A robot's waist is stopped by a soft steel post that stands up through the deck of its cast aluminium base. In a runaway the post bends. This part holds the post and protects the casting.

All heights are from the deck's top face.

- Post: 21.96 mm in diameter, its lower end 56.5 mm below the deck. It has a groove 19 mm in diameter and 5.4 mm wide, centred 51 mm below the deck, to hold it by.
- Casting: a solid boss 50 mm in diameter, its finished underside 45.5 mm below the deck. It can be bored to suit.
- Load: 15 kN sideways on the post, 53.5 mm above the deck, from either side. Pressure on the aluminium must stay under 120 MPa.
- A bent post is changed from below while this part stays in place.
- Room for this part under the boss: 40 mm in diameter, 15 mm down. Beyond that the base is open down to its foot, 207 mm below the deck, and a hand reaches in from one side.
- Yearly need: 300.

The post alone in the aluminium would press too hard. The load's moment about the middle of the boss is 15 kN × 76.25 mm = 1,144 N m, which together with the side force itself gives 166 MPa on a 22 mm bore 45.5 long. A sleeve of 32 mm outside diameter brings that to 114 MPa and still leaves 9 mm of boss round it.

It is turned from C45, which takes those 166 MPa without harm, so that the post yields and the sleeve doesn't. The body is 0.04 mm oversize for a press fit. The 22 mm bore runs right through, so a new post slides in from below. A bent one won't pass it: it is first sawn off at the deck, and its stub is pushed out downwards.

Under the boss a head, 38 mm in diameter and 11 high, stops the bush from riding up. It also reaches down to the post's groove: an M5 thread through one side, 51 mm below the deck, takes a set screw that keeps the post from dropping out.

CAD program (FreeCAD, mm):

```python
"""Stop bush."""

import FreeCAD as App
import Part
from FreeCAD import Vector

SLIP = 0.04
BASE_HEIGHT = 207
# levels here and in BASE are above the base's foot; the bush's own z = 0 is the deck's top face
STOP_POST = 22
STOP_BUSH = 32
STOP_BOSS_LEVEL = 160
STOP_SPOT_DEPTH = 1.5
STOP_HEAD_SEAT = STOP_BOSS_LEVEL + STOP_SPOT_DEPTH - BASE_HEIGHT
STOP_HEAD_DIAMETER = 38
STOP_HEAD_HEIGHT = 11
STOP_HEAD_SCREW = 5
STOP_SCREW_LEVEL = STOP_HEAD_SEAT - STOP_HEAD_HEIGHT / 2

edge = 0.5
start = STOP_HEAD_SEAT - STOP_HEAD_HEIGHT
head = STOP_HEAD_DIAMETER / 2
body = (STOP_BUSH + SLIP) / 2
bore = STOP_POST / 2

# The outer and inner line as (radius, z), with a chamfer on each edge that stands out
points = [
    (head - edge, start),
    (head, start + edge),
    (head, STOP_HEAD_SEAT - edge),
    (head - edge, STOP_HEAD_SEAT),
    (body, STOP_HEAD_SEAT),
    (body, -edge),
    (body - edge, 0),
    (bore + edge, 0),
    (bore, -edge),
    (bore, start + edge),
    (bore + edge, start),
]
profile = Part.Face(Part.makePolygon([Vector(r, 0, z) for r, z in points + points[:1]]))
bush = profile.revolve(Vector(0, 0, 0), Vector(0, 0, 1), 360)

# A thread is plain at its major diameter
depth = head - bore + 0.3
screw_hole = Part.makeCylinder(
    STOP_HEAD_SCREW / 2,
    depth + 0.6,
    Vector(0, head + 0.3, STOP_SCREW_LEVEL),
    Vector(0, -1, 0),
)

result = bush.cut(screw_hole)
Part.show(result)
```
